Inside the latch channel of a hoist gripper, a hardened block must be fixed to the floor and stay removable.

Requirements, with heights from the channel's floor:
- The block is 6 mm thick and has a 4.2 mm hole. Its back rests on the channel's wall.
- The floor is 4.5 mm thick and has an M4 thread through it. A recess in the underside, 1.5 mm deep, cuts into one side of the hole and leaves 3 mm of thread there. Nothing may stick out below the underside.
- A screwed cover closes the channel at 14.5 mm.
- The fixing must not work loose under repeated small knocks, even if its locking compound fails.
- The latch pushes on the block with up to 22 N, parallel to the floor.
- The fitter reaches it from above, with the cover off, using a hand tool.
- Indoors, greased, with traces of coolant.
- 20 needed a year.

A standard M4 screw would hold the block, but nothing would stop it backing out. I make a special pin instead, turned from C45 and zinc-plated.

The M4 shank is 10.4 mm long. It passes through the 6 mm block and the 4.5 mm floor and ends 0.1 mm short of the underside. On the side of the recess its tip stands 1.4 mm clear of the thread, but still within the recess. The thread covers its last 7.4 mm, more than the floor's thickness.

The head is 7.5 mm in diameter, so its shoulder clamps the block all round the 4.2 mm hole. It is 8.2 mm tall and ends 0.3 mm under the cover. A loose pin can therefore rise only 0.3 mm and keeps nearly all its thread.

The tall head also brings the screwdriver slot, 1.5 mm wide and deep, up near the channel's opening, where the fitter can see it.

The part in build123d (millimetres):

```python
"""Trip pin. M4; its shoulder clamps the block, and the cover keeps it from backing out.

z = 0 is the shoulder, on top of the block and 6 mm above the channel's floor; z points to the cover."""

from build123d import *

M4 = 4
CASE_T = 19
CASE_FLOOR = 4.5
TRACK_T = 6
TRIP_D = 7.5
TRIP_SLOT_W = 1.5
TRIP_SLOT_DEPTH = 1.5
TRIP_L = CASE_T - CASE_FLOOR - TRACK_T - 0.3  # ends just under the cover
TRIP_SHANK_L = TRACK_T + CASE_FLOOR - 0.1
DOWN = (Align.CENTER, Align.CENTER, Align.MAX)


def outline(corners, plane=Plane.XY):
    """A closed sketch through corners (x, y), or (x, y, radius) where they are rounded."""
    with BuildSketch(plane) as sketch:
        Polygon(*[corner[:2] for corner in corners], align=None)
        for x, y, *radius in corners:
            if radius:
                fillet(sketch.vertices().sort_by_distance((x, y, 0))[0], radius[0])
    return sketch.sketch


def section(corners):
    """The half section (radius, z) of a turned piece."""
    return outline(corners, Plane.XZ)


TRIP_PIN_PROFILE = [(M4 / 2 - 0.5, -TRIP_SHANK_L), (M4 / 2, 0.5 - TRIP_SHANK_L), (M4 / 2, 0), (TRIP_D / 2, 0), (TRIP_D / 2, TRIP_L - 0.3), (TRIP_D / 2 - 0.3, TRIP_L)]

with BuildPart() as pin:
    revolve(section([(0, -TRIP_SHANK_L), *TRIP_PIN_PROFILE, (0, TRIP_L)]), Axis.Z)
    with Locations((0, 0, TRIP_L)):
        Box(2 * TRIP_D, TRIP_SLOT_W, TRIP_SLOT_DEPTH, align=DOWN, mode=Mode.SUBTRACT)  # for a screwdriver

result = pin.part
```
